Under a walking toy, an arm swings a small steel weight round to make the toy shake. It is unguarded, and children's fingers will meet it. Distances count from the axis of rotation.

- It is driven by a knurled brass neck, 5.4 mm in diameter and 4.2 mm long, between an 8 mm collar above and a 9 mm washer below.
- The weight is an M3 screw with a 5.6 mm head, at 37 mm. A separate strap, 9 mm wide at its ends, lies under the arm and takes the pull between hub and weight.
- Speed: 2,400 rpm. Torque when blocked: 3.1 mN m.
- The nearest fixed piece beside the arm is 57 mm from the axis; a finger's width of 12 mm should stay free.
- The arm should be light and must not hurt.
- Indoor use, 2,000 a year.

Fingers decide the material: closed-cell EVA foam, 5 mm thick, gives way when it strikes. With a separate strap taking the pull, the foam has only to drive the weight round and pad it.

The outline is a rectangle 10 mm wide, just wider than the strap's ends, cut by laser. It reaches 42 mm from the axis, 5 mm past the weight's centre, so foam surrounds the screw. That leaves about 15 mm to the nearest fixed piece beside it. Behind the axis it runs on for 12 mm.

The hub hole is 4.8 mm, so the foam stretches onto the 5.4 mm knurl and grips. A stalled motor asks 3.1 / 2.7 = 1.1 N at that surface. The foam is also squeezed from 5 to 4.2 mm between collar and strap. The weight's hole is 3.6 mm, which clears the M3 shank and still carries the 5.6 mm head. The foam itself weighs about 0.3 g.

CAD program (CadQuery, mm):

```python
"""Arm."""

import cadquery as cq

ARM_W, ARM_T, ARM_REACH = 10, 5, 42
ARM_HEEL = 12
WEIGHT_R = 37
WEIGHT_HOLE_D = 3.6  # the least that the laser cuts in this sheet
NECK_D = 5.4
NECK_GRIP = 0.6  # the foam's hole is so much smaller

arm = (
    cq.Workplane("XY")
    .center((ARM_REACH - ARM_HEEL) / 2, 0)
    .rect(ARM_REACH + ARM_HEEL, ARM_W)
    .extrude(ARM_T)
)
neck_hole = cq.Workplane("XY").circle((NECK_D - NECK_GRIP) / 2).extrude(ARM_T)
weight_hole = (
    cq.Workplane("XY")
    .center(WEIGHT_R, 0)
    .circle(WEIGHT_HOLE_D / 2)
    .extrude(ARM_T)
)

result = arm.cut(neck_hole).cut(weight_hole)
```
